This part carries the left running gear of a tracked firefighting robot and passes its loads to the flat tub wall behind. Positions are mm aft of a datum and above ground: wall threads, M10, at −410, −180, 60, 300 by 160, at −435, −190, 55, 180, 415 by 280 and at −410, −358 by 245; arm pins with 40 mm spigots at −341.2 by 180.6 and −252.5, −12.5, 227.5 by 216.3; damper bosses with 16 mm spigots at −259.5 by 302.4 and −127.3, 112.7, 352.7 by 302; roller blocks, M10, at −60, −4, 225, 281 by 297; and a tensioner 96 long and 45 high centred at −384 by 324, with a gusset 10 thick under its middle, down to 226.5. Spigots are 8 long, dampers push with up to 4.7 kN each, cover screws at −168 and 131 by 356 must stay reachable, and 200 are needed a year for mud and spray.

One flat plate can hold every pivot in its right place and lie flat against the tub wall. I choose 10 mm S355, cut by laser, because pins, bosses and tensioner can then be welded to it.

The spigots are 8 mm long, so a 10 mm plate leaves 2 mm behind them for a weld that stays below the mating face. Their holes are 40.3 and 16.3 mm. Eleven 11 mm holes take the bolts into the wall, two of them close to the tensioner, where a knock on the track arrives.

The roller blocks are screwed from behind, so those four holes are countersunk on the wall side and the heads lie flush. The top edge runs at 334 mm, below the cover's screws at 356, and rises to 355 only at the front, behind the tensioner.

The model, in build123d:

```python
"""Left side plate. X runs aft from the brief's datum and Y up from the ground; the face at z = -5 lies on the tub wall."""

from math import cos, radians, sin
from build123d import *

def level(spots, z):
    return [(p[0], p[1], z) for p in spots]


BELT_T = 18
LUG_H = 12
WHEEL_D = 125
WHEEL_Y, WHEEL_Z = (-450, -115, 125, 365), WHEEL_D / 2 + BELT_T + LUG_H
ROLLERS = [(-12, 363), (273, 363)]
PLATE_T = 10
TRAILING = {"length": 185, "droop": 42, "eye": (136, 36), "way": 1, "lean": 90}
LEADING = {"length": 140, "droop": 39, "eye": (6, 77), "way": -1, "lean": 26}
DAMPER_LENGTH = 150
GUSSET_Y = -384
ROLLER_FIX, ROLLER_BLOCK_Z, ROLLER_BLOCK_Y = 28, 297, -20
PLATE_BOLTS = [(y, 160) for y in (-410, -180, 60, 300)] + [(y, 280) for y in (-435, -190, 55, 180, 415)] + [(GUSSET_Y + s * 26, 245) for s in (1, -1)]


def toward(at, way, across=None):
    return Location(Plane(at, x_dir=across, z_dir=way))


def outline(points, plane=Plane.XY):
    """A closed sketch. A third number rounds that corner, or chamfers it if negative."""
    with BuildSketch(plane) as sketch:
        Polygon(*[p[:2] for p in points], align=None)
        for x, y, size in (p for p in points if len(p) > 2 and p[2]):
            corner = sketch.vertices().sort_by_distance((x, y, 0))[0]
            if size > 0:
                fillet(corner, size)
            else:
                chamfer(corner, -size)
    return sketch.sketch


def slab(points, start, end, plane=Plane.XY, mode=Mode.ADD):
    """Extrudes an outline between two levels of its plane."""
    extrude(outline(points, plane.offset(start)), end - start, dir=plane.z_dir, mode=mode)


def station(k):
    """Arm k in side view: its sizes, and the places (aft, up) of its pivot, wheel, and lower and upper damper eye."""
    arm = TRAILING if k else LEADING
    c, s, way, (u, v) = cos(radians(arm["droop"])), sin(radians(arm["droop"])), arm["way"], arm["eye"]
    pivot = (WHEEL_Y[k] - way * arm["length"] * c, WHEEL_Z + arm["length"] * s)
    low = (pivot[0] + way * (u * c + v * s), pivot[1] - u * s + v * c)
    top = (low[0] + DAMPER_LENGTH * cos(radians(arm["lean"])), low[1] + DAMPER_LENGTH * sin(radians(arm["lean"])))
    return arm, pivot, (WHEEL_Y[k], WHEEL_Z), low, top


PIVOTS, DAMPER_TOPS = [station(k)[1] for k in range(4)], [station(k)[4] for k in range(4)]
BLOCK_SCREWS = [(y + ROLLER_BLOCK_Y + s * ROLLER_FIX, ROLLER_BLOCK_Z) for y, _ in ROLLERS for s in (1, -1)]
s = 1

with BuildPart() as plate:
    slab([(-455, 190, 10), (-425, 135, 10), (400, 135, 10), (440, 190, 10), (440, 334, 10), (-295, 334, 10), (-312, 355, 10), (-455, 355, 10)], -PLATE_T / 2, PLATE_T / 2)
    with Locations(*PIVOTS):
        Hole(40.3 / 2)
    with Locations(*DAMPER_TOPS):
        Hole(16.3 / 2)
    with Locations(*PLATE_BOLTS):
        Hole(11 / 2)
    with Locations(*[toward(p, (0, 0, -s)) for p in level(BLOCK_SCREWS, -s * PLATE_T / 2)]):
        CounterSinkHole(11 / 2, 22.4 / 2, counter_sink_angle=90)

result = plate.part
```
